Design the frame that holds the drive of a roller massage head on a robot arm. Datum: where the shafts meet; z points to the skin, y up.
- Ring axle, 4.8 mm, along z. A 10 mm washer at z = 17.2 brings 20 N, up to 40.5 mm off axis. Its 21 mm crown gear (z = -9 to -3.4) enters from behind; a separate cap holds the rear bearing.
- Two 4.8 mm side shafts along x, inner ends at x = ±4.5; 13.5 mm pinions, backs at x = ±13.
- Gear motor, 22 × 60 mm, along x at y = -23, face at x = 24: 12 mm boss, four M2.5 on 17 mm.
- M8 socket in the left end cover, at y = -15, z = -19.
- Spur gears at the right, on side shaft and motor, 24.8 mm across, x = 28.4 to 32.4, under a cover.
- Arm plate, 6 mm thick: face z = -28, centre y = -15, sides x = ±30, each with two M3 threads 12 mm apart at z = -31; 6 mm dowel at x = 25, standing 4 mm out of the face. Four M6 screw heads, 10 mm wide and 6 mm high, lie on the face at x = ±17.7, y = 2.7 and -32.7.

Five a year, indoors.

Three crossing bearings, a gear case and a motor tube have to stay in line, so I make them one piece. At five a year that is sintered PA12, with the bearings and the motor's centring bore reamed in one jig.

The nose holds the ring axle over 8 mm and ends in the washer's face. Each side shaft gets 13.4 mm of bearing. All are 4.9 mm, 0.1 mm over the shafts. The case opens to the rear, and each pinion has a 14.4 mm nest, where it lies while its shaft is pushed through. The wall left between the nests stops the shafts and the crown.

Walls are mostly 1.6 mm, and 0.8 mm at the thinnest, between crown and motor. Webs 3 mm thick tie the bearings to the motor tube. Two legs, 20 mm wide along y, stand on the plate's face. Their feet end at y = -5, so a push at y = 40.5 tips the frame about that edge with 20 N × 45.5 mm = 910 N mm. Their 6 mm cheeks take the M3 screws from the sides, and these hold the frame down: the lower two, 16 mm from the edge, with about 27 N each, which is 1.5 MPa in the cheek.

The cheeks are 60.4 mm apart, 0.4 mm more than the width of the plate. A sintered gap can stray by 0.3 mm, so one of just 60 mm could come out at 59.7 mm and would not slip on. This one keeps at least 0.1 mm of play; the screws then pull the cheeks in.

CAD program (FreeCAD, mm):

```python
"""Gear frame. The main axle runs along z, the side shafts along x and the motor below them; two legs stand on the adapter."""

import math
import FreeCAD as App
import Part
from FreeCAD import Vector

GRID = 8
HOLE_D = 4.9
END_PLAY = 0.3
WALL = 1
LEAD_IN = 0.3
MODULE = 1
CROWN_TEETH, PINION_TEETH = 20, 12
BEVEL_BACK = 2.8  # from the pitch circle to the back face
BEVEL_HUB_L = 5.6
MESH_EASE = END_PLAY / 2  # each bevel gear stands so far back, so that the teeth stay free at either end of their play
SPUR_TEETH = 23
SPUR_W = 4
SIDE_TIP_X = 70.5
SIDE_SHAFT_L = 66
SCREW = 3, 12, 5.7, 1.65, 2  # button head ISO 7380, at 0.25 N m with thread lock
MOTOR_SCREW = 2.5, 6, 4.7, 1.4, 1.5  # button head ISO 7380
SCREW_PLAY = 0.4  # of a clearance hole
PILOT_D, PILOT_L = 1.7, 6  # hole for a cover screw
DOWEL_D, DOWEL_L = 6, 16  # ISO 2338
MOTOR_GEAR = 21.7  # gearbox length, longer with each stage
MOTOR_CAN = 32  # motor length behind it
MOTOR_BOSS = 12  # centring boss diameter
MOTOR_PCD = 17  # bolt circle
MOTOR_N = 4  # tapped holes
TERMINAL_L = 6
FRAME_W = 53  # over the side bearings
FRAME_FRONT, FRAME_BACK = 14.5, 28
FRAME_NOSE, NOSE_D = 2.7, 10  # keeps a roller that gives under the whole pressure clear of the gear cover
FRAME_WALL, FRAME_WEB = 1.6, 3
SIDE_BOSS_D = 9
RELIEF_D = 5.6  # behind the front bearing
CROWN_ROOM_D, CROWN_ROOM_BACK = 22.4, 11
NEST_D = 14.4  # a pinion lies in it while its shaft is pushed through
CAP_SCREW_X = 17.5
COVER_PLAY = 0.2
POST_D, POST_Z = 4.6, 10.4  # for the gear cover's screws
MOTOR_FACE_X = 24  # front face of the motor, which lies across below the side shafts
MOTOR_ROOM_D, MOTOR_BORE = 22.8, MOTOR_BOSS + 0.1
GEAR_GAP = 0.5  # beside turning gears and bare terminals
SOCKET_R, SOCKET_ANGLE, SOCKET_ROOM_D = 20.5, 23, 14.4  # from the motor's axis, behind it and a little above
LEAD_WAY_W, LEAD_SCREWS = 9, [(8, 12.6), (-8, 12.6)]  # way for the leads, and the motor cover's screws beside it
LEG_X, LEG_W, FOOT_T = 16.6, 20, 6
CHEEK_PLAY = 0.4  # of both cheeks together on the plate; a sintered gap can stray by 0.3
FLANGE_SIDES = 60
FLANGE_PCD = 50
FLANGE_DROP = 15
PLATE_T = 6
SCREW_PITCH = 12
DOWEL_OUT = 6  # into the arm's flange
CROWN_BACK = PINION_TEETH * MODULE / 2 + BEVEL_BACK + MESH_EASE
SIDE_END_X = SIDE_TIP_X - SIDE_SHAFT_L
PINION_BACK = CROWN_TEETH * MODULE / 2 + BEVEL_BACK + MESH_EASE
SPUR_X = FRAME_W / 2 + MOTOR_SCREW[3] + GEAR_GAP
MOTOR_DROP = SPUR_TEETH * MODULE
BULKHEAD_D = 2 * (FRAME_FRONT - FRAME_WALL) - COVER_PLAY
GEAR_COVER_X = SPUR_X + SPUR_W + GEAR_GAP
POSTS = [(-MOTOR_DROP / 2, side * POST_Z) for side in (1, -1)]
MOTOR_ROOM_L = MOTOR_GEAR + MOTOR_CAN + TERMINAL_L + GEAR_GAP
CHEEK_X = MOTOR_ROOM_L - MOTOR_FACE_X
X, Y, Z = Vector(1, 0, 0), Vector(0, 1, 0), Vector(0, 0, 1)
MOTOR_AXIS = App.Placement(Vector(MOTOR_FACE_X, -MOTOR_DROP, 0), App.Rotation(Y, 90))
MOTOR_SEAT = MOTOR_AXIS * App.Placement(Vector(), App.Rotation(Z, SOCKET_ANGLE - 90))


def running_bore(d, length):
    """Cutter for a plain bearing, up from z = 0, chamfered at both ends."""
    lower = Part.makeCone(d / 2 + LEAD_IN, d / 2, LEAD_IN)
    middle = Part.makeCylinder(d / 2, length - 2 * LEAD_IN, Vector(0, 0, LEAD_IN))
    upper = Part.makeCone(d / 2, d / 2 + LEAD_IN, LEAD_IN, Vector(0, 0, length - LEAD_IN))
    return lower.fuse([middle, upper])


def slot_outline(start, end, d):
    """Slot round two centres, square to the x axis."""
    along = (end - start).normalize() * (d / 2)
    across = X.cross(along)
    return Part.Face(Part.Wire([
        Part.LineSegment(start - across, end - across).toShape(),
        Part.Arc(end - across, end + along, end + across).toShape(),
        Part.LineSegment(end + across, start + across).toShape(),
        Part.Arc(start + across, start - along, start - across).toShape(),
    ]))


def gear_case_outline(d, x):
    """Round both spur gears, seen along the side shaft."""
    return slot_outline(Vector(x, -MOTOR_DROP, 0), Vector(x, 0, 0), d)


def motor_end_outline():
    """Round the motor and the socket, in the motor's frame."""
    large, small = MOTOR_ROOM_D / 2 + FRAME_WALL, SOCKET_ROOM_D / 2 + FRAME_WALL
    rise = (large - small) / SOCKET_R
    across = math.sqrt(1 - rise**2)
    flank = Vector(large * across, large * rise, 0), Vector(small * across, SOCKET_R + small * rise, 0)
    twin = Vector(-large * across, large * rise, 0), Vector(-small * across, SOCKET_R + small * rise, 0)
    return Part.Face(Part.Wire([
        Part.Arc(flank[0], Vector(0, -large, 0), twin[0]).toShape(),
        Part.LineSegment(twin[0], twin[1]).toShape(),
        Part.Arc(twin[1], Vector(0, SOCKET_R + small, 0), flank[1]).toShape(),
        Part.LineSegment(flank[1], flank[0]).toShape(),
    ]))


def cap_outline():
    # The opening through which crown and pinions go in, grown by a wall
    r = CROWN_ROOM_D / 2 + FRAME_WALL
    w, h = PINION_BACK + END_PLAY / 2 + FRAME_WALL, NEST_D / 2 + FRAME_WALL
    x = math.sqrt(r**2 - h**2)
    # Lugs for the cap's screws
    lug = (POST_D + WALL) / 2
    top = Part.Arc(Vector(x, h, 0), Vector(0, r, 0), Vector(-x, h, 0)).toShape()
    upper = Part.makePolygon([Vector(-x, h, 0), Vector(-w, h, 0), Vector(-w, lug, 0), Vector(-CAP_SCREW_X, lug, 0)])
    tip = Part.Arc(Vector(-CAP_SCREW_X, lug, 0), Vector(-CAP_SCREW_X - lug, 0, 0), Vector(-CAP_SCREW_X, -lug, 0)).toShape()
    lower = Part.makePolygon([Vector(-CAP_SCREW_X, -lug, 0), Vector(-w, -lug, 0), Vector(-w, -h, 0), Vector(-x, -h, 0)])
    half = Part.Wire([top] + upper.Edges + [tip] + lower.Edges)
    return Part.Face(Part.Wire(half.Edges + half.rotated(Vector(), Z, 180).Edges))


nose, pinion_seat = FRAME_FRONT + FRAME_NOSE, PINION_BACK + END_PLAY / 2
crown_stop, shaft_stop = BEVEL_HUB_L - CROWN_BACK + END_PLAY, SIDE_END_X - END_PLAY / 2
motor_end = (MOTOR_SEAT * App.Placement(Vector(0, 0, -MOTOR_ROOM_L), App.Rotation())).toMatrix()
lead_room_l = CHEEK_X - LEG_X
cheek_inside, foot_top = (FLANGE_SIDES + CHEEK_PLAY) / 2, FOOT_T - FRAME_BACK

# Case for the bevel gears, bosses for the three bearings, and the webs that tie them to the motor's tube
case = cap_outline().translated(Vector(0, 0, -CROWN_ROOM_BACK)).extrude(Z * (CROWN_ROOM_BACK + crown_stop + FRAME_WALL))
corners = [e for e in case.Edges if e.BoundBox.ZLength > WALL and abs(e.CenterOfMass.x) < CAP_SCREW_X - WALL]
case = case.makeFillet(WALL / 2, corners)
nest_l = 2 * (pinion_seat + FRAME_WALL)
solids = [
    Part.makeCylinder(NEST_D / 2 + FRAME_WALL + LEAD_IN, nest_l, Vector(-nest_l / 2, 0, 0), X),
    Part.makeCylinder(SIDE_BOSS_D / 2, FRAME_W, Vector(-FRAME_W / 2, 0, 0), X),
    Part.makeCylinder(NOSE_D / 2, nose),
    Part.makeBox(FRAME_W, MOTOR_DROP, FRAME_WEB, Vector(-FRAME_W / 2, -MOTOR_DROP, -FRAME_WEB / 2)),
    Part.makeBox(FRAME_WEB, MOTOR_DROP, MOTOR_ROOM_D / 2 + WALL, Vector(-FRAME_WEB / 2, -MOTOR_DROP, 0)),
]
# Motor tube, widened at the left for the socket; at the right a bulkhead with two posts
solids += [
    Part.makeCylinder(MOTOR_ROOM_D / 2 + FRAME_WALL, MOTOR_ROOM_L).transformed(motor_end),
    motor_end_outline().extrude(Z * lead_room_l).transformed(motor_end),
    gear_case_outline(BULKHEAD_D, MOTOR_FACE_X).extrude(X * (FRAME_W / 2 - MOTOR_FACE_X)),
]
solids += [Part.makeCylinder(POST_D / 2, GEAR_COVER_X - FRAME_W / 2, Vector(FRAME_W / 2, y, z), X) for y, z in POSTS]
# Each leg has a foot on the adapter's face and a cheek against its side
leg_outline = [(LEG_X, 0), (LEG_X, -FRAME_BACK), (cheek_inside, -FRAME_BACK), (cheek_inside, WALL / 2 - FRAME_BACK - PLATE_T),
               (cheek_inside + WALL / 2, -FRAME_BACK - PLATE_T), (CHEEK_X, -FRAME_BACK - PLATE_T), (CHEEK_X, foot_top),
               (MOTOR_FACE_X + FOOT_T, foot_top), (MOTOR_FACE_X, foot_top + FOOT_T), (MOTOR_FACE_X, 0), (LEG_X, 0)]
leg = Part.Face(Part.makePolygon([Vector(x, -FLANGE_DROP - LEG_W / 2, z) for x, z in leg_outline])).extrude(Y * LEG_W)
solids += [leg, leg.mirror(Vector(), X)]
frame = case.fuse(solids).removeSplitter()

# Rooms for the crown, and a nest for each pinion; the wall between the nests stops crown and side shafts
rooms = [Part.makeCylinder(CROWN_ROOM_D / 2, CROWN_ROOM_BACK, Vector(0, 0, crown_stop - CROWN_ROOM_BACK))]
for hand in (1, -1):
    nest = slot_outline(Vector(hand * shaft_stop, 0, -CROWN_ROOM_BACK), Vector(hand * shaft_stop, 0, 0), NEST_D)
    rooms.append(nest.extrude(X * (hand * (pinion_seat - shaft_stop))))
frame = frame.cut(rooms).removeSplitter()
# Rooms for motor, socket and leads
socket_room_l = lead_room_l - FRAME_WALL
frame = frame.cut(Part.makeCylinder(MOTOR_ROOM_D / 2, MOTOR_ROOM_L).transformed(motor_end)).removeSplitter()
frame = frame.cut([
    Part.makeCylinder(SOCKET_ROOM_D / 2, socket_room_l, Vector(0, SOCKET_R, 0)).transformed(motor_end),
    Part.makeBox(LEAD_WAY_W, SOCKET_R, socket_room_l, Vector(-LEAD_WAY_W / 2, 0, 0)).transformed(motor_end),
]).removeSplitter()

# Reamed bearings and the motor's centring bore
bores = [
    running_bore(HOLE_D, GRID).translated(Vector(0, 0, nose - GRID)),
    Part.makeCylinder(RELIEF_D / 2, nose, Vector(0, 0, -GRID)),
    running_bore(MOTOR_BORE, FRAME_W / 2 - MOTOR_FACE_X).transformed(MOTOR_SEAT.toMatrix()),
]
for hand in (1, -1):
    seat = App.Placement(Vector(hand * pinion_seat, 0, 0), App.Rotation(Y, hand * 90))
    bores.append(running_bore(HOLE_D, FRAME_W / 2 - pinion_seat).transformed(seat.toMatrix()))
for i in range(MOTOR_N):
    place = App.Rotation(Z, 45 + i * 360 / MOTOR_N).multVec(Vector(MOTOR_PCD / 2, 0, 0))
    bores.append(Part.makeCylinder((MOTOR_SCREW[0] + SCREW_PLAY) / 2, MOTOR_SCREW[1], MOTOR_SEAT.multVec(place), X))
frame = frame.cut(bores).removeSplitter()

# Holes for the cover screws, for the screws into the adapter, and for the dowel
holes = [Part.makeCylinder(PILOT_D / 2, PILOT_L, Vector(hand * CAP_SCREW_X, 0, -CROWN_ROOM_BACK)) for hand in (1, -1)]
holes += [Part.makeCylinder(PILOT_D / 2, PILOT_L, Vector(GEAR_COVER_X, y, z), X * -1) for y, z in POSTS]
holes += [Part.makeCylinder(PILOT_D / 2, PILOT_L, MOTOR_SEAT.multVec(Vector(x, y, -MOTOR_ROOM_L)), X) for x, y in LEAD_SCREWS]
for hand in (1, -1):
    for side in (1, -1):
        place = Vector(hand * FLANGE_SIDES / 2, side * SCREW_PITCH / 2 - FLANGE_DROP, -FRAME_BACK - PLATE_T / 2)
        holes.append(Part.makeCylinder((SCREW[0] + SCREW_PLAY) / 2, SCREW[1], place, X * hand))
holes.append(Part.makeCylinder((DOWEL_D + COVER_PLAY) / 2, DOWEL_L - DOWEL_OUT - PLATE_T + GEAR_GAP,
                               Vector(FLANGE_PCD / 2, -FLANGE_DROP, -FRAME_BACK)))
frame = frame.cut(holes).removeSplitter()

result = frame
Part.show(result)
```
